The air hose of a therapy glove plugs into its table-top controller with this piece, and a patient or therapist must be able to pull it out by hand with less than 20 N, with no catch to release. The controller's socket is a smooth hole of 6.6 mm, 11.5 mm deep from its mouth, which flares to 7.6 mm over the first millimetre; the hose is 6 mm outside and 4 mm inside. The plug seals from 60 kPa of suction to 100 kPa of pressure, may be tugged sideways by the hose with 20 N, is used several times a day indoors, and is needed 20,000 times a year.

With no catch allowed, the seals have to hold the plug as well. At 100 kPa the air pushes it out with 3.4 N. Two 4 x 1.5 mm O-rings in 4.3 mm grooves are squeezed by 23% in the 6.6 mm hole, and I estimate 11 N of grip, to be tested.

The stem is 6.4 mm, so it slides with 0.1 mm a side, and 11 mm long, so it never bottoms.

The weak section is the groove nearest the mouth. A 20 N sideways tug at the end of the barb, 24 mm from where the hole begins to guide the stem, gives 480 N mm there and about 310 N mm at the groove: 310 / 7.2 = 43 MPa. Acetal yields near 65 MPa, where polyethylene would give way. It also slides well and holds the grooves' size.

The grip is 14 mm long, with four 11 mm ribs for weak or wet fingers; the first rib stops at the socket. A barb with a 4.7 mm crest holds the hose. The bore narrows from 2.4 mm at both ends to 2 mm under the grip, where two core pins meet and draw out easily.

The model, in CadQuery:

```python
"""Hose plug."""

import cadquery as cq

HOSE_BARB = dict(length=9, stem=4.3, crest=4.7, tip=4.1, bore=2.4)
STEM_D, STEM_L, RINGS_X, RING_GROOVE_D, RING_GROOVE_W = 6.4, 11, (-8.4, -5.2), 4.3, 2.1  # two O-rings 4 x 1.5 seal, and hold with 11 N against the air's 3.4 N
GRIP_D, GRIP_L, RIB_D, RIB_T, RIBS = 7.5, 14, 11, 2, 4


def outline(points):
    """The half section of a round piece along X, from (x, diameter) pairs."""
    return cq.Workplane("XY").polyline([(x, d / 2) for x, d in points]).close()


def barb_points(barb, start=0):
    middle, end = start + barb["length"] / 2, start + barb["length"]
    return [(start, barb["stem"]), (middle, barb["stem"]), (middle, barb["crest"]), (end, barb["tip"])]


pitch = (GRIP_L - RIB_T) / (RIBS - 1)
ribs = [p for k in range(RIBS) for p in ((k * pitch, GRIP_D), (k * pitch, RIB_D), (k * pitch + RIB_T, RIB_D), (k * pitch + RIB_T, GRIP_D))][1:-1]
grooves = [(x + side * RING_GROOVE_W / 2, d) for x in RINGS_X for side, d in ((-1, STEM_D), (-1, RING_GROOVE_D), (1, RING_GROOVE_D), (1, STEM_D))]
bore = [(GRIP_L + HOSE_BARB["length"], HOSE_BARB["bore"]), (GRIP_L / 2, HOSE_BARB["bore"] - 0.4), (-STEM_L, HOSE_BARB["bore"])]
plug = outline(
    [(-STEM_L, STEM_D - 1.2), (1 - STEM_L, STEM_D), *grooves, (0, STEM_D), *ribs, *barb_points(HOSE_BARB, GRIP_L), *bore]
).revolve(360, (0, 0, 0), (1, 0, 0))

result = plug
```
